The central conductor of an outdoor transformer bushing, which is also its only tie rod. Heights are from its foot.

- Block: socket threaded M55 x 3 from 6 to 61 mm, with a 6 mm vent in the middle of its floor.
- Porcelain round the stem: 60 mm bore.
- Rubber ring seal: 55 mm bore, somewhere between 216 and 251 mm depending on cover thickness. It needs a smooth surface.
- Two brass rings with 55.2 mm bores slide on from above.
- Nut: M55 x 3, 35 mm high, underside at 268 to 274 mm.
- Terminal: M55 x 3 boss from 319 to 408 mm, turned to aim it, then clamped.
- Loads: 4,500 A continuous; 23 kN pull; 1,575 N sideways at 492 mm.
- Oil below the seal, weather above.
- Quantity: 2,000 a year.

Current sets the material. Brass would need about four times the section and could not pass the 60 mm bore, so the stem is copper ETP, turned from drawn bar.

It is 411 mm long. The foot thread is 68 mm long and the top thread starts at 259 mm. The 55 mm shank between them is finished smooth, and the seal stays on it with every cover. The thread crests are 54.75 mm, so they stay clear when the terminal's clamp closes on the flanks.

A 51 mm neck separates the threads of nut and terminal. It is the thinnest place: 4,500 / 2,043 = 2.2 A/mm².

Bending is worst at the socket's mouth: 1,575 N x 431 mm on a 51.3 mm thread core gives 51 MPa, plus 11 MPa from the pull. Half-hard copper stands that easily.

The foot thread is soldered for current. A 3 x 2 mm slot across the foot leads air and flux to the vent.

The part in build123d (millimetres):

```python
"""Stem."""

from build123d import *

STEM_D = 55
STEM_CHAMFER = 3
STEM_L, TOP_THREAD, FOOT_THREAD = 411, 152, 68
CREST_D = 54.75  # class 6g: the crests stay clear when the clamp has closed on the flanks
VENT_SLOT_W, VENT_SLOT_H = 3, 2  # across the foot: leads air and flux from the thread to the block's vent
NECK_D, NECK_L = 51, 17  # between the threads of nut and flag
BLOCK_H = 30
SOCKET_Z = 5
COVER_T = 8
CUP_H = 70
TOP_H = 95
TOP_GASKET = (127, 56, 5)
FLANGE_GASKET = (160, 118, 6)
UPPER_CUSHION = (160, 120, 2)
LOWER_CUSHION = (159, 106, 2)
SQUEEZE = 1  # what each rubber gasket gives under the nut
DISC_H = 14
CAP_H = 38
GLAND_GAP = 7
NUT_H = 35
CUP_Z = BLOCK_H + LOWER_CUSHION[2]
COVER_Z = CUP_Z + CUP_H + UPPER_CUSHION[2]
FOOT_Z = COVER_Z + COVER_T + FLANGE_GASKET[2] - SQUEEZE
DISC_Z = FOOT_Z + TOP_H + TOP_GASKET[2] - SQUEEZE
CAP_Z = DISC_Z + DISC_H + GLAND_GAP
NUT_Z = CAP_Z + CAP_H
NECK_Z = NUT_Z + NUT_H - SOCKET_Z  # from the stem's foot
STANDING = (Align.CENTER, Align.CENTER, Align.MIN)

with BuildPart() as stem:
    Cylinder(CREST_D / 2, STEM_L, align=STANDING)
    chamfer(stem.edges().filter_by(GeomType.CIRCLE), STEM_CHAMFER)
    with Locations((0, 0, FOOT_THREAD)):
        Cylinder(STEM_D / 2, STEM_L - FOOT_THREAD - TOP_THREAD, align=STANDING)
    Box(VENT_SLOT_W, STEM_D, VENT_SLOT_H, align=STANDING, mode=Mode.SUBTRACT)
    with BuildSketch(Plane.XZ):
        with Locations((STEM_D / 2, NECK_Z + NECK_L / 2)):
            Trapezoid(NECK_L, (STEM_D - NECK_D) / 2, 45, rotation=90, align=(Align.CENTER, Align.MIN))
    revolve(axis=Axis.Z, mode=Mode.SUBTRACT)

result = stem.part
```
